Two rails, identical please, carry a vehicle's cross conveyor. Datum: deck centre, floor; x runs along the rail.

- Six roller spindles end 348 out: M8, height 915, pitch 100.
- Bearers, tops at 720: M8 at x ±302, 376 out.
- Guide wall on top at 960: five M6, pitch 130, 364 out.
- Stop carriers, ending 348 out: M8 at x ±300, heights 837 and 863. Keep clear above 875 beyond x ±288.
- Space outward: to 400. Length: under 646.

The rear rail also holds, from outside:
- Gearmotor: pilot 70, height 783, four M6 on a 66 square.
- Two chain idlers at x ±63, height 825, on 18 mm sleeves that slide 16 along x; M6 screws at x ±95 and ±161, heights 809 and 841.
- Chain covers, these on standoffs screwed in from inside: M5 at x ±200, heights 745, 805, 840; x 0, 865.

Actuator leads pass at x ±245, 790. Load per rail: 1,230 N. 50 a year.

The rail joins bearers at 720 to a guide wall at 960, and rollers and drive hang on the face between. A channel fits: 240 high, with flanges reaching 50 outward from the inner face, so that both rows of screws are reached from outside.

It is folded from 4 mm S235. Strength hardly counts: 1,230 N in the middle of a 604 span is 186 N m, under 5 MPa in so deep a section. The thickness serves the clinch nuts and the overhung gearmotor.

One drawing covers both rails, so the front one has the drive's holes too and leaves most of them empty. That costs a little extra drilling and saves a second version.

The gearmotor's hole is 70.5. The idler slots are 34.5 × 18.5, so the sleeves have their 16 mm of travel. The rail is 642 long, but beyond ±288 it is cut away above 875 for the stops. Holes that locate spindles and nuts are drilled after folding, when the bend can no longer shift them.

The model, in build123d:

```python
"""Deck rail. Front and rear are alike; gearmotor and chain tensioners are screwed to the rear one from outside.
Drawn as the front one: y = 0 is the inner face, 348 from the deck's centre, with -y outward; z = 0 is the underside, 720 above the floor."""

import math
from build123d import *

WIDTH = 650
HX = WIDTH / 2
SKIN = 2  # sheet of all covers, and their inside bend radius
CLEAR = {3: 3.4, 4: 4.5, 5: 5.5, 6: 6.6, 8: 9, 10: 11}  # ISO 273 clearance holes
CLINCH = {3: 4.2, 4: 5.4, 5: 6.4, 6: 8.7}  # holes for self-clinching nuts
COVER_NUT_HEAD = 1  # the covers bear on these heads, clear of the posts
LEAD_HOLE = 10  # for an actuator's lead
TUBE = 40
POST_X = HX - SKIN - COVER_NUT_HEAD - TUBE / 2
BEARER_Z = 700
DECK_Z0, DECK_Z1, DECK_Y, DECK_T, DECK_FLANGE = BEARER_Z + TUBE / 2, 960, 348, 4, 50
DECK_HALF, DECK_BOLT_Y = 288, DECK_Y + 28
ROLLER_Z = 915
ROLLER_PITCH = 100
ROLLERS = 6
ROLLER_X = [(k - (ROLLERS - 1) / 2) * ROLLER_PITCH for k in range(ROLLERS)]
IDLER_X, IDLER_Z, IDLER_TRAVEL, GEARMOTOR_Z = 63, 825, 16, 783  # for 106 links
IDLER_SPACER_D = 18
SLIDE_SCREWS = [(32, -16), (32, 16)]
JACK_X = 135
JACK_SCREWS = [(26, -16), (26, 16)]
GEARMOTOR_SCREWS = [(u * 33, v * 33) for u in (-1, 1) for v in (-1, 1)]
GEARMOTOR_PILOT = 70  # its sprocket passes through this hole
CHAIN_COVER_SCREWS = [(u * 200, z) for u in (-1, 1) for z in (745, 805)]
COMB_SCREWS = [(-200, 840), (0, 865), (200, 840)]
GUIDE_SCREWS = [(k * 130, -DECK_Y - 16) for k in range(-2, 3)]
CARRIER_H = 50
CARRIER_X = 300
CARRIER_Z = 850
CARRIER_PITCH = 26
CARRIER_TOP = CARRIER_Z + CARRIER_H / 2
ACTUATOR_LEAD = (245, 790)
RAIL_AT = (0, -DECK_Y, DECK_Z0)
ADD, CUT = Mode.ADD, Mode.SUBTRACT


def seen_from(origin, *planes):
    """The vehicle's planes in the coordinates of a piece that has its origin there."""
    moved = [Plane(p.origin - Vector(origin), x_dir=p.x_dir, z_dir=p.z_dir) for p in planes]
    return moved if len(moved) > 1 else moved[0]


def around(centre, spots):
    return [(centre[0] + u, centre[1] + v) for u, v in spots]


def pair(u, v=0):
    return [(-u, v), (u, v)]


def span(u0, u1, v0, v1, r=0, mode=ADD):
    """In a sketch: a rectangle between two corners."""
    boxes([((u0 + u1) / 2, (v0 + v1) / 2)], abs(u1 - u0), abs(v1 - v0), r, mode)


def boxes(spots, w, h, r=0, mode=ADD):
    with Locations(*spots):
        RectangleRounded(w, h, r, mode=mode) if r else Rectangle(w, h, mode=mode)


def dots(spots, d, mode=ADD):
    with Locations(*spots):
        Circle(d / 2, mode=mode)


def slots(spots, length, width, turn=0, mode=ADD):
    with Locations(*spots):
        SlotOverall(length, width, rotation=turn, mode=mode)


def peg(d, n0, n1, spots=((0, 0),), plane=Plane.XY, mode=ADD):
    with BuildSketch(plane.offset(n0)) as outline:
        dots(spots, d)
    extrude(outline.sketch, amount=n1 - n0, dir=plane.z_dir, mode=mode)


def hole(d, n0, n1, spots=((0, 0),), plane=Plane.XY):
    peg(d, n0, n1, spots, plane, CUT)


def bent(plane, line, n0, n1, t=SKIN):
    """A folded strip from n0 to n1: line is the middle of the sheet, and each bend has an inside radius of t."""
    points = [Vector(p) for p in line]
    normals = [Vector(a.Y - b.Y, b.X - a.X).normalized() for a, b in zip(points, points[1:])]
    mitres = [m * (t / 2) for m in (normals[0], *[(a + b) / (1 + a.dot(b)) for a, b in zip(normals, normals[1:])], normals[-1])]
    with BuildSketch(plane.offset(n0)) as section:
        Polygon(*[p + m for p, m in zip(points, mitres)], *[p - m for p, m in zip(points, mitres)][::-1], align=None)
        for point, mitre, before, after in zip(points[1:], mitres[1:], normals, normals[1:]):
            inward = mitre * math.copysign(1, before.cross(after).Z)
            fillet(section.vertices().sort_by_distance(point + inward)[0], t)
            fillet(section.vertices().sort_by_distance(point - inward)[0], 2 * t)
    extrude(section.sketch, amount=n1 - n0, dir=plane.z_dir)


CARRIER_HOLES = [spot for way in (-1, 1) for spot in pair(CARRIER_X, CARRIER_Z + way * CARRIER_PITCH / 2)]
TENSIONER_HOLES = [spot for x, z in around((IDLER_X, IDLER_Z), SLIDE_SCREWS) + around((JACK_X, IDLER_Z), JACK_SCREWS) for spot in pair(x, z)]
RAIL_NUTS = TENSIONER_HOLES + around((0, GEARMOTOR_Z), GEARMOTOR_SCREWS)

side, web, floor = seen_from(RAIL_AT, Plane.YZ, Plane.XZ.offset(DECK_Y), Plane.XY)
y, edge, low, high, half = -DECK_Y - DECK_T / 2, -DECK_Y - DECK_FLANGE, DECK_Z0 + DECK_T / 2, DECK_Z1 - DECK_T / 2, HX - 2 * SKIN
with BuildPart() as rail:
    bent(side, [(edge, low), (y, low), (y, high), (edge, high)], -half, half, DECK_T)
    with BuildSketch(web):
        for way in (-1, 1):
            span(way * DECK_HALF, way * HX, CARRIER_TOP, DECK_Z1)
    extrude(amount=DECK_FLANGE, mode=CUT)
    with BuildSketch(web):
        dots([(x, ROLLER_Z) for x in ROLLER_X], 8.2)
        dots(CARRIER_HOLES, CLEAR[8])
        slots(pair(IDLER_X, IDLER_Z), IDLER_TRAVEL + IDLER_SPACER_D + 0.5, IDLER_SPACER_D + 0.5)
        dots([(0, GEARMOTOR_Z)], GEARMOTOR_PILOT + 0.5)
        dots(RAIL_NUTS, CLINCH[6])
        dots(pair(*ACTUATOR_LEAD), LEAD_HOLE)
        dots(CHAIN_COVER_SCREWS + COMB_SCREWS, 5)
    extrude(amount=DECK_T, mode=CUT)
    hole(CLEAR[8], DECK_Z0, DECK_Z0 + DECK_T, pair(POST_X, -DECK_BOLT_Y), floor)
    hole(CLINCH[6], DECK_Z1 - DECK_T, DECK_Z1, GUIDE_SCREWS, floor)

result = rail.part
```
